- A robot's hollow lower arm has two openings of 40 x 72 mm in its outer face. One cover design must close both and also carry a cable clamp.
- Datum: the centre of the opening.
- Round each opening is a machined pad of about 65 x 97 mm with four M4 threads on 52 x 80 mm. A 1 mm rubber gasket lies on it.
- The clamp is 45 mm high and held by two M5 screws 26 mm apart. Its centre is 20 mm from the datum along the opening's length, and the line through its screws is turned 10 degrees from the short side, anticlockwise seen from outside. On the second opening the pattern is turned half round.
- The cables can pull with 50 N, 32 mm above the cover.
- The clamp is opened whenever the harness is changed, with the cover in place.
- IP65; 800 a year.

A flat plate is enough. The cables' pull gives 50 x 0.032 = 1.6 N m, which over the 51 mm of a 3 mm plate left beside the clamp's two holes is about 21 MPa. I laser-cut it from 5052 aluminium, which adds little mass to a moving arm.

The outline is 64 x 96 mm with 8 mm corners, so the whole gasket on the pad is covered. Four 4.5 mm holes take the M4 screws.

The clamp's M5 screws need lasting threads, and 3 mm of soft aluminium would wear each time the clamp is opened. Nuts behind the plate cannot be reached once it is on. So there are two 6.4 mm holes for steel clinch nuts, at 12.8 mm to either side of the centre line. The nuts' bodies stay within the 40 mm opening. Their threads go right through the plate inside the gasket, so the clamp's screws go in with medium thread-locker, fresh each time, which fills and seals the threads. Without it they let water into the arm and miss IP65.

All hole patterns other than the clamp's are symmetrical, so the same cover fits the second port when turned half round.

The part in build123d (millimetres):

```python
"""Port cover."""

import math
from collections import namedtuple
from build123d import *

STOCK = 3  # left on cast faces that are machined
LEAD_IN = 0.6  # chamfer of seats and pilots
DOWEL_FLOAT = 2  # a dowel that only clocks a piece stands in a slot so much longer than wide, which points at the pilot or the other dowel
PITCH = {3: 0.5, 4: 0.7, 5: 0.8, 6: 1, 8: 1.25, 10: 1.5, 12: 1.75, 14: 2}
TAP_DRILL = {3: 2.5, 4: 3.3, 5: 4.2, 6: 5, 8: 6.8, 10: 8.5, 12: 10.2, 14: 12}
CLEAR = {3: 3.4, 4: 4.5, 5: 5.5, 6: 6.6, 8: 9, 10: 11, 12: 13.5, 14: 15.5}
COVER_T, CLINCH_NUT = 3, {4: (7.9, 2, 5.4, 0.9), 5: (8.7, 2, 6.4, 0.9)}
PORT_COVER = (64, 96)
PORT_SCREWS = (52, 80)
PORT_CLIP = (0, 20, 100)  # on each port's cover a loop ends in a clamp: its place and heading; the second cover is turned half round
TRUNK_CLIP_PITCH = 26
TRUNK_CLIP_SCREWS = [(0, side * TRUNK_CLIP_PITCH / 2) for side in (-1, 1)]


class Holes(namedtuple("Holes", "name kind face spots d depth through", defaults=[False])):
    """Equal holes that start in a face. kind: tapped, drilled, reamed, milled (a counterbore), slot (for a dowel, along the face's x) or seat (a bore that fits, with its lead-in)."""

    def places(self, lift=0):
        return [self.face.location * Pos(x, y, lift) for x, y in self.spots]

    @property
    def drill_depth(self):
        return self.depth if self.through else self.depth + {"tapped": 3 * PITCH.get(self.d, 1), "reamed": 1.5}.get(self.kind, 0)

    @property
    def drill_d(self):
        return TAP_DRILL[self.d] if self.kind == "tapped" else round(self.d - 0.2, 1) if self.kind == "reamed" else self.d


def face(z, up=1, x=0, y=0):
    """A level face that looks up or down."""
    return Plane((x, y, z), x_dir=(1, 0, 0), z_dir=(0, 0, up))


def corners(a, b, x=0, y=0):
    return [(x + i * a / 2, y + j * b / 2) for i, j in ((-1, -1), (1, -1), (1, 1), (-1, 1))]


def outline(points, plane=Plane.XY):
    """A sketch through (x, y) points; a third value rounds that corner."""
    with BuildSketch() as flat:
        Polygon(*[p[:2] for p in points], align=None)
        for x, y, radius in (p for p in points if len(p) > 2):
            fillet(flat.vertices().sort_by_distance((x, y, 0))[0], radius)
    shape = flat.sketch.face()
    return plane * (shape if shape.normal_at().Z > 0 else -shape)


def broken(points):
    """A half section (r, z); a third value chamfers that corner."""
    out = []
    for before, p, after in zip(points[-1:] + points, points, points[1:] + points[:1]):
        for q in (before, after) if len(p) > 2 else (p,):
            share = p[2] / math.dist(p[:2], q[:2]) if len(p) > 2 else 0
            out.append((p[0] + (q[0] - p[0]) * share, p[1] + (q[1] - p[1]) * share))
    return out


def turned(points):
    with BuildPart() as body:
        revolve(outline(broken(points), Plane.XZ), axis=Axis.Z)
    return body.part


def tube(bore, od, low, high):
    return turned([(bore / 2, low), (od / 2, low), (od / 2, high), (bore / 2, high)])


def dowel_slot(d):
    with BuildSketch() as slot:
        SlotOverall(d + DOWEL_FLOAT, d)
    return slot.sketch


def hole_tool(holes):
    r, core, deep = holes.d / 2, holes.drill_d / 2, holes.drill_depth
    if holes.kind == "slot":
        with BuildPart() as slot:
            extrude(dowel_slot(holes.d), amount=-deep)
        return slot.part
    if holes.kind == "seat":
        return turned([(0, STOCK + 1), (r + LEAD_IN, STOCK + 1), (r + LEAD_IN, 0), (r, -LEAD_IN), (r, -deep), (0, -deep)])
    if holes.through or holes.kind == "milled":
        return tube(0, holes.d, -deep, STOCK + 1 if holes.kind == "milled" else 1)
    step = [(r, -holes.depth), (core, -holes.depth)] if core < r else []
    return turned([(0, 1), (r, 1), *step, (core, -deep), (0, -deep - 0.6 * core)])


def cut(*features):
    """Cuts holes into the part that is being built."""
    for holes in features:
        tool = hole_tool(holes)
        with Locations(*holes.places()):
            add(tool, mode=Mode.SUBTRACT)


def oblong(a, b, radius=0, x=0, y=0):
    return outline([(*p, radius) if radius else p for p in corners(a, b, x, y)])


def by_name(*features):
    return {holes.name: holes for holes in features}


def cover_holes(screws):
    return by_name(Holes("screws", "drilled", face(COVER_T), screws, CLEAR[4], COVER_T, True))


PORT_CLAMP = Pos(*PORT_CLIP[:2], COVER_T) * Rot(0, 0, PORT_CLIP[2])
PORT_HOLES = cover_holes(corners(*PORT_SCREWS)) | by_name(Holes("clinch nuts", "drilled", Plane(PORT_CLAMP), TRUNK_CLIP_SCREWS, CLINCH_NUT[5][2], COVER_T, True))

with BuildPart() as cover:
    extrude(oblong(*PORT_COVER, 8), amount=COVER_T)
    cut(*PORT_HOLES.values())

result = cover.part
```
